Inside a BT40 spindle, a bar pulls the tool's gripper upward and carries coolant at 60 bar. Heights are from the disc springs' lower seat, with a tool clamped.

- Springs, 16.3 mm bore: 0 to 178. They pull with 8.5 kN.
- Nut above them, M16 x 1.5: 178 to 222. A rotary union's rotor screws into its top and seats on the bar at 208; its 9.96 mm pilot reaches down to 196, with an O-ring.
- Gripper, M16 x 1.5: -32 to -15. Its 9.96 mm coolant tube reaches up to -15, with an O-ring at -21.
- Pull stud's top, a flat 12 mm across: -49. On release the bar comes down 7.5 and must push the stud out by 0.5. The tube stays on the stud.

The spindle's narrowest bore is 17 mm. We build 20 a year.

Its neighbours settle both ends. The top is at 208. The bottom is at -42, so 7 mm of stroke reaches the stud and the last 0.5 frees the tool. That makes a bar 250 mm long and 16 mm across, which also guides the springs.

It is turned from 42CrMo4, with 38 mm of M16 x 1.5 at each end. Both ends are reamed to 10 mm for the O-rings, with a tapered mouth so that the edge doesn't cut them. The lower bore is 40 mm deep: the tube enters 27, and 7 more on release, so it never bottoms. The upper one is 14 deep for the 12 mm pilot.

Between them the bore is only 5.5 mm, gun-drilled, to keep steel in the shank. The weakest section is the lower thread over its 10 mm bore, about 79 mm²: 8500 / 79 = 108 N/mm², modest for this steel.

The lower mouth is 11 mm wide, narrower than the upper one's 11.6, because the rim round it pushes the stud out. The release cylinder pushes with 15 kN and the springs by then take 11.6, so up to 3400 N bears on the stud's 12 mm top. A mouth of 11.6 mm would meet that top on a ring only 0.2 mm wide, 7.4 mm², at 3400 / 7.4 = 460 N/mm². At 11 mm the ring is 0.5 mm wide, 18 mm², at 190 N/mm², and more if the bar stands off centre. The mouth still clears the O-ring's 10.5 mm.

The model, in build123d:

```python
"""Drawbar. Hollow for the coolant. M16 x 1.5 at both ends, and reamed there for the O-rings of the gripper's tube and the union's rotor.
Drawn from z = 0 at its lower end, which is 42 below the springs' lower seat. DRAWBAR_Z and DRAWBAR_TOP are heights from the spindle's gauge line, 150 below that seat."""

from build123d import *

DRAWBAR_D = 16
DRAWBAR_Z = 108
DRAWBAR_TOP = 358
DRAWBAR_BORE = 5.5
TUBE_SEAT = 40
SEAL_BORE = 10
LOWER_MOUTH = 11  # clears the O-ring's 10.5, and leaves a rim to push on the pull stud's top, 12 across
PILOT_L = 12


def outline(points, plane=Plane.XY):
    """A sketch of one polygon; a third number rounds that corner."""
    with BuildSketch(plane) as sketch:
        Polygon(*[p[:2] for p in points], align=None)
        for p in points:
            if len(p) == 3:
                fillet(sketch.vertices().sort_by_distance((p[0], p[1], 0))[0], p[2])
    return sketch.sketch


def turned(profile, mode=Mode.ADD):
    """A profile of (diameter, z) points, revolved about z."""
    revolve(outline([(d / 2, z) for d, z in profile], Plane.XZ), Axis.Z, mode=mode)


length = DRAWBAR_TOP - DRAWBAR_Z
with BuildPart() as part:
    turned([(LOWER_MOUTH, 0), (DRAWBAR_D - 2, 0), (DRAWBAR_D, 1), (DRAWBAR_D, length - 1), (DRAWBAR_D - 2, length), (SEAL_BORE + 1.6, length),
            (SEAL_BORE, length - 1.4), (SEAL_BORE, length - PILOT_L - 2), (DRAWBAR_BORE, length - PILOT_L - 2), (DRAWBAR_BORE, TUBE_SEAT), (SEAL_BORE, TUBE_SEAT), (SEAL_BORE, 1.4)])

result = part.part
```
